Two backup cells in a robot's base are changed from outside, through an opening in its connector plate. This door closes the opening and carries the cell holder out with it.

Dimensions are from the opening's centre:
- opening 37 × 58 mm, upright;
- two M3 threads in the plate, 33 mm above and below;
- holder 35 × 56 mm, on the door's inner face, with M3 holes 18 mm above and below. Its M3×6 screws pass 3 mm of holder and must not stand out in front;
- a socket flange begins 21.7 mm to the left, and screw heads 22.2 mm to the right.

The robot stands indoors and is rated IP40: no 1 mm wire may get in. People open the door about once a year, with one hex key. Yearly need: 500.

A flat plate does this job. It is laser cut from mild steel and zinc plated against fingerprints and damp.

At 41 mm wide it laps the opening by 2 mm on each side and still clears the socket and the screw heads. Its 76 mm height gives 9 mm of lap at each end, room for the two screws. Lying flat over the edge all round, it leaves no way in for a wire. The corners are rounded by 4 mm for the fingers.

The thickness follows from the holder's screws. They reach 6 − 3 = 3 mm into the door, so a 3 mm plate gives six turns of M3 thread and the tips end flush. Threads in the plate also save loose nuts behind it. The two outer holes are plain Ø3.4.

The model, in build123d:

```python
"""Battery door."""

import math
from collections import defaultdict, namedtuple
from types import SimpleNamespace as Sizes
from build123d import *

LEAD = 0.5  # lead-in chamfer
PITCH = {3: 0.5, 4: 0.7, 5: 0.8, 6: 1, 8: 1.25, 20: 1}
CLEAR = {3: 3.4, 4: 4.5, 5: 5.5, 6: 6.6, 8: 9}
PANEL = Sizes(wide=134, high=112, z=81, y=112, corner=10, open=(110, 96), plate=3)
BATTERY = Sizes(at=(35, -13), wide=35, long=56, screws=[(0, -18), (0, 18)], cell=(14.3, 50.3), cell_x=9, cell_z=8.65, rib=3)
DOOR = Sizes(wide=41, long=76, screws=[(0, -33), (0, 33)])
Cut = namedtuple("Cut", "name kind plane spots d depth through above", defaults=(False, 0))


def lathe(points, plane=Plane.XY, mode=Mode.ADD, rounds=()):
    """Revolves an outline of (radius, height) about the plane's z. rounds: (corner, radius)."""
    with BuildSketch(Plane(plane.origin, plane.x_dir, -plane.y_dir)) as outline:
        Polygon(*points, align=None)
        for corner, radius in rounds:
            fillet(outline.vertices().sort_by_distance((*points[corner], 0))[0], radius)
    revolve(outline.sketch, Axis(plane.origin, plane.z_dir), mode=mode)


def prism(sketch, plane, low, high, mode=Mode.ADD):
    extrude(plane.offset(low) * sketch, high - low, dir=plane.z_dir, mode=mode)


def oblong(wide, high, corner=0, at=(0, 0)):
    with BuildSketch() as sketch:
        with Locations(at):
            RectangleRounded(wide, high, corner) if corner else Rectangle(wide, high)
    return sketch.sketch


def above(z):
    return Plane.XY.offset(z)


def tap_drill(m):
    return round(m - PITCH[m] + 0.01, 1)


def ream_drill(d):
    return round(d - (0.2 if d <= 13 else 0.5), 1)


def cut_outline(cut):
    """Half the section of one hole."""
    r, top, floor = cut.d / 2, cut.above + 0.01, -cut.depth - 0.5 * cut.through
    if cut.kind in ("tap", "ream") and not cut.through:
        core, end = (tap_drill(cut.d) / 2, floor - 2 * PITCH[cut.d]) if cut.kind == "tap" else (ream_drill(cut.d) / 2, floor - 0.6)
        return [(0, top), (r, top), (r, floor), (core, floor), (core, end), (0, end - core * math.tan(math.radians(20)))]
    if cut.kind == "bore":
        return [(0, top), (r + LEAD + top, top), (r, -LEAD), (r, floor), (0, floor)]
    return [(0, top), (r, top), (r, floor), (0, floor)]


def cutter(cut):
    with BuildPart() as tool:
        lathe(cut_outline(cut))
    return tool.part


def machine(cuts):
    """Takes the holes out of the part that is being built, all that lie one way together."""
    ways = defaultdict(list)
    for cut in cuts:
        tool = cutter(cut)
        ways[tuple(round(c, 3) for c in cut.plane.z_dir)] += [cut.plane.location * Pos(u, v) * tool for u, v in cut.spots]
    for tools in ways.values():
        add(tools, mode=Mode.SUBTRACT)


Sheet = namedtuple("Sheet", "blank thick leg span", defaults=(None, None))


def pierced(outline, *holes, slots=(), slot=None):
    """An outline with round holes, each (diameter, places), and with slots along x; slot is (travel, width)."""
    with BuildSketch() as blank:
        add(outline)
        for d, spots in holes:
            with Locations(*spots):
                Circle(d / 2, mode=Mode.SUBTRACT)
        if slots:
            with Locations(*slots):
                SlotCenterToCenter(*slot, mode=Mode.SUBTRACT)
    return blank.sketch


def make_sheet(sheet, cuts=()):
    t = sheet.thick
    with BuildPart() as piece:
        prism(sheet.blank, Plane.XY, 0, t)
        if sheet.leg:
            with BuildSketch(mode=Mode.PRIVATE) as bend:
                with Locations((2 * t, 2 * t)):
                    Circle(2 * t)
                    Circle(t, mode=Mode.SUBTRACT)
                Rectangle(4 * t, 4 * t, mode=Mode.INTERSECT)
            prism(bend.sketch, Plane.YZ, *sheet.span)
            prism(sheet.leg, Plane.XZ, -t, 0)
        machine(cuts)
    return piece.part


def battery_door():
    """It carries the cell holder, and comes out with it on slack leads. Returns its blank and its holes"""
    return Sheet(pierced(oblong(DOOR.wide, DOOR.long, 4), (CLEAR[3], DOOR.screws)), PANEL.plate), [Cut("holder screws", "tap", above(PANEL.plate), BATTERY.screws, 3, PANEL.plate, True)]


result = make_sheet(*battery_door())
```
